- Waste container of a litter machine. Samples of 20 to 50 mm, up to 0.1 kg, slide off a chute into it, moving toward its rear.
- Datum: tray floor, z = 0; inner face of the tray's rear end, x = 0.
- Space: x = 0 to 76.8, y = ±87. The tray's rim is at z = 29. Epoxy fillets seal the seams round the floor.
- In front lies a bank, 23 mm high, over which litter must not be trapped.
- Chute: its edge stops above the front wall at z = 38, sloping 54 degrees.
- Two arms travel over the long sides, from x = 18 forward, with undersides at z = 31. At rest they stand over them from x = 48 forward.
- Holds at least 0.2 litre, and liquid.
- Lifted out by hand, without tools, and washed daily.
- One needed a year.

An open box that holds water and fits one odd space is a print, with solid ABS walls 1.6 mm thick. It prints on its floor.

It fills the space with 0.5 mm play all round: 75.8 x 173 mm. The front and most of the sides are 23 mm high, level with the bank and 8 mm under the moving arms. That gives 0.26 litre.

Samples arrive moving backward and round ones would roll on, so the rear wall rises to 39 mm as a guard. It stands 10 mm above the tray's rim, where fingers can grip it to lift the bin. At rest the arms stand over its front part and let it rise only 8 mm, so first press the machine's stop button and push the arms at least 30 mm forward by hand. From the guard the sides fall at 45 degrees to their low height, which stiffens it and still passes under the arms.

The upright corners have a 2.4 mm radius inside for easy washing, and a 1.5 mm chamfer round the bottom helps the bin into its place and clears the epoxy fillets round the floor. With the play, a chamfer of 0.4 mm would clear them only up to 0.9 mm; larger ones would hold the bin off the floor. The tray's designer is asked to keep the fillets within 1.5 mm, which the bin clears even when it lies against a wall. Behind the chamfer, the edge between floor and walls is still 1.2 mm thick.

The part in OpenSCAD (millimetres):

```openscad
// Bin. Lifts out by its guard, which keeps round samples from rolling over.
//
// Drawn in its place in the machine: the brief's datum lies at x = -150.8, z = 79.

$fn = 96;
eps = 0.01;

THIN = 3;
WALL_X = 154;  // inner face of the two end walls
// half length, half width, underside
TRAY_X = WALL_X - 0.2;
TRAY_Y = 90;
TRAY_Z = 75;
TRAY_IN = TRAY_Y - THIN;
LINER = 1;
FLOOR = TRAY_Z + THIN + LINER;
BANK_X = -74;
BANK_TOP = 102;
// the waste bin lies behind the bank
BIN_WALL = 1.6;
BIN_PLAY = 0.5;
BIN_GUARD = 118;
BIN_CORNER = 4;
BIN_EDGE = 1.5;  // chamfer round the bottom, clears the epoxy fillets round the tray's floor

x0 = THIN - TRAY_X + BIN_PLAY;
x1 = BANK_X - BIN_PLAY;
half = TRAY_IN - BIN_PLAY;

// hull of the children set on the axes of the four rounded corners
module hull_corners() {
    hull()
        for (x = [x0 + BIN_CORNER, x1 - BIN_CORNER], y = [-1, 1] * (half - BIN_CORNER))
            translate([x, y, 0]) children();
}

module waste() {
    difference() {
        translate([0, 0, FLOOR])
            hull_corners() {
                cylinder(h = BIN_EDGE, r1 = BIN_CORNER - BIN_EDGE, r2 = BIN_CORNER);
                translate([0, 0, BIN_EDGE])
                    cylinder(h = BIN_GUARD - FLOOR - BIN_EDGE, r = BIN_CORNER);
            }

        translate([0, 0, FLOOR + BIN_WALL])
            hull_corners()
                cylinder(h = BIN_GUARD - FLOOR, r = BIN_CORNER - BIN_WALL);

        // the sides fall from the guard to the bank's height
        rotate([90, 0, 0])
            linear_extrude(2 * (half + eps), center = true)
                polygon([
                    [x0 + BIN_CORNER + 1 - eps, BIN_GUARD + eps],
                    [x0 + BIN_CORNER + 1 + BIN_GUARD - BANK_TOP, BANK_TOP],
                    [x1 + eps, BANK_TOP],
                    [x1 + eps, BIN_GUARD + eps]
                ]);
    }
}

waste();
```
